A robot's sprung drive wheel slides on two upright rods. This part joins the rods' tops and holds down the springs. Positions are from the point midway between the rods.

- Rods: 20 mm across, 138 mm either side, each with an M8 thread on top.
- A post, 25.4 mm across with the same thread and height, stands 87 inboard and 85 toward the nose. It steadies the rods sideways.
- Springs of 34 mm outside diameter surround the rods and push up with as much as 470 N each.
- A rubber stop, 36 across, sits under the midpoint and takes up to 1 kN.
- A cable clip with an M4 screw hangs 64 inboard of the midpoint.
- Overhead, a moving guard passes 12.6 mm above the rods' tops, between rods and post, and a carrier 28 mm above the post.
- One for each side of the robot, mirrored: 600 a year.

Three tops at one height call for a flat plate. I laser cut it from 9.53 mm S235, which stays 3 mm below the guard, and zinc plate it.

A straight strip 44 mm wide joins the rods and backs the springs and the stop. With 1 kN at mid-span, 1,000 × 276 / 4 = 69 N m on 666 mm³ gives about 104 MPa. From its ends two arms run in to the post, so a sideways push on the rods loads the plate in its own plane, where it is stiff. The triangle between strip and arms is cut out.

The three holes are 10 mm for M8 screws. Rods and post stand where their feet put them, and the plate takes up the difference before it is tightened.

The M4 thread for the clip goes right through. Turned over, the same plate therefore fits the other side.

The part in OpenSCAD (millimetres):

```openscad
/*
Top plate, as it lies on the robot's right side.

The origin is 302 inboard of the point midway between the rods, level with the rods' tops.
The nose is toward -x, outboard is +y and up is +z.
*/

$fn = 96;

PLATE = 9.53;
WHEEL_Y = 302;
ROD_X = 138;
POST_AT = [-85, 215];
WHEEL_CLIP_AT = [0, 238];
eps = 0.5;

function unit(v) = v / norm(v);

// The arc of radius r that rounds corner p between its neighbours a and b.
function arc(a, p, b, r, steps = 32) =
    let (
        u = unit(a - p),
        v = unit(b - p),
        half = acos(u * v) / 2,
        centre = p + unit(u + v) * r / sin(half),
        from = p + u * r / tan(half) - centre,
        start = atan2(from[1], from[0]),
        sweep = 180 - 2 * half
    )
    [for (i = [0 : steps])
        let (t = start + sweep * i / steps)
        centre + r * [cos(t), sin(t)]];

// A convex face through [u, v, radius], counterclockwise.
module outline(corners) {
    n = len(corners);
    xy = [for (c = corners) [c[0], c[1]]];
    polygon([for (i = [0 : n - 1])
        each arc(xy[(i + n - 1) % n], xy[i], xy[(i + 1) % n], corners[i][2])]);
}

TOP_PLATE_SCREWS = [[-ROD_X, WHEEL_Y], [ROD_X, WHEEL_Y], POST_AT];

x = ROD_X + 20;
px = POST_AT[0];
py = POST_AT[1];

module plate() {
    difference() {
        linear_extrude(PLATE)
            difference() {
                outline([
                    [-x, WHEEL_Y + 20, 12],
                    [-x, WHEEL_Y - 22, 12],
                    [px - 20, py - 19, 15],
                    [px + 24, py - 19, 15],
                    [x, WHEEL_Y - 22, 12],
                    [x, WHEEL_Y + 20, 12]
                ]);
                outline([
                    [px - 30, WHEEL_Y - 24, 6],
                    [px - 2, py + 20, 8],
                    [50, WHEEL_Y - 24, 4]
                ]);
                for (at = TOP_PLATE_SCREWS)
                    translate(at) circle(5);
            }

        // tapped M4
        translate([WHEEL_CLIP_AT[0], WHEEL_CLIP_AT[1], -eps])
            cylinder(d = 4, h = PLATE + 2 * eps);
    }
}

plate();
```
